- Job: a small robot on 63.5 mm casters must cross 20 mm steps, forwards. This part meets the step beside a front caster and lifts the nose, by at least 10 mm, before the caster arrives.
- Datum: the point on the pan's flat underside level with the caster's swivel axis, 65 mm to the side of it. The underside is 26 mm above the floor.
- The pan has M4 threads 11 and 31 mm behind the datum.
- The caster's wheel sweeps a 53 mm radius about its axis.
- On level floors the part stays at least 7 mm clear.
- Load: 120 N standing on the edge, several times that in the knock at 0.5 m/s. It scrapes over tile, concrete and metal edges and is replaced from below.
- 4,000 a year.

The push on a slope is the load times the tangent of slope plus friction angle. At 18 degrees, with about 11 for acetal on a hard edge, that is 0.55 of the load; 30 degrees would need 0.87. So I take 18 degrees and accept a length of 94 mm. The tip starts 3 mm under the pan, at 23 mm, above the edge of a 20 mm step. The crest, rounded to R10, ends 8 mm over the floor and lifts the nose by 12.

Acetal slides well and wears slowly, and 4,000 a year suits a mould. The body is 16 mm wide, which leaves 4 mm to the caster's sweep. It is hollowed from the pan's side under the leading slope, with 3 mm walls, so that slope stays unbroken. Both screws sit behind the crest, in a 9.6 mm groove of the trailing slope, where their heads are clear of the edge. A cross rib separates hollow and groove.

The part in build123d (millimetres):

```python
"""Sill skid."""

import math
from build123d import *

SKID_L = 94
SKID_W = 16
SKID_T = 3
SKID_ANGLE = 18
SKID_R = 10
SKID_FILLET = 0.8
SKID_HOLES, SKID_GROOVE, SKID_RIB = [(0, 11), (0, 31)], (9.6, 38), (3, 5)  # screws, groove and cross rib lie behind the crest, so that the leading slope is whole
PAN_Z = 26


def outline(points):
    """A polygon; a third number rounds that corner."""
    with BuildSketch() as sketch:
        with BuildLine():
            Polyline(*[p[:2] for p in points], close=True)
        make_face()
        for x, y, r in (p for p in points if len(p) > 2):
            fillet(sketch.vertices().sort_by_distance((x, y, 0))[0], r)
    return sketch.sketch


def level(z):
    return Plane.XY.offset(z)


def holes(plane, points, d, depth):
    """Holes from a plane, along its normal."""
    with BuildPart() as drills:
        with BuildSketch(plane):
            with Locations(*points):
                Circle(d / 2)
        extrude(amount=depth)
    return drills.part


def skid_slopes(lift=0):
    """What lies above a skid's sole or, with a lift, above the floor of its hollow."""
    end, tip = SKID_L / 2, lift - SKID_T
    with BuildPart() as slopes:
        profile = [(-end, PAN_Z), (-end, tip), (0, tip - end * math.tan(math.radians(SKID_ANGLE)), SKID_R - lift), (end, tip), (end, PAN_Z)]
        extrude(Plane.YZ * outline(profile), amount=SKID_W, both=True)
    return slopes.part


def sole_rim(part):
    """The edges round the faces that look down."""
    edges = [edge for face in part.faces() if face.normal_at().Z < -0.5 for edge in face.edges()]
    return [edge for edge in edges if edges.count(edge) == 1]


def skid_body():
    """It lies against the pan with z = 0, and has its crest at y = 0; the screws' heads lie in a groove of the trailing slope."""
    with BuildPart() as body:
        with BuildSketch():
            RectangleRounded(SKID_W, SKID_L, SKID_T)
        extrude(amount=-PAN_Z, taper=1)
        add(skid_slopes(), mode=Mode.INTERSECT)
        fillet(sole_rim(body.part), SKID_T / 2)
        with BuildSketch(level(-SKID_T)):
            with Locations((0, SKID_RIB[1])):
                RectangleRounded(*SKID_GROOVE, 1, align=(Align.CENTER, Align.MIN))
        extrude(amount=-PAN_Z, taper=-1, mode=Mode.SUBTRACT)
        fillet(body.faces().filter_by(Plane.XY).sort_by(Axis.Z)[0].edges(), SKID_FILLET)
    return body.part


with BuildPart() as hollow:
    with BuildSketch():
        with Locations((0, SKID_RIB[0])):
            RectangleRounded(SKID_W - 2 * SKID_T, SKID_L / 2 - SKID_T, 1, align=(Align.CENTER, Align.MAX))
    extrude(amount=-PAN_Z, taper=1)
    add(skid_slopes(SKID_T), mode=Mode.INTERSECT)
    fillet(sole_rim(hollow.part), SKID_FILLET)
with BuildPart() as skid:
    add(skid_body())
    add(hollow.part, mode=Mode.SUBTRACT)
    add(holes(level(0), SKID_HOLES, 4.5, -SKID_T), mode=Mode.SUBTRACT)

result = skid.part
```
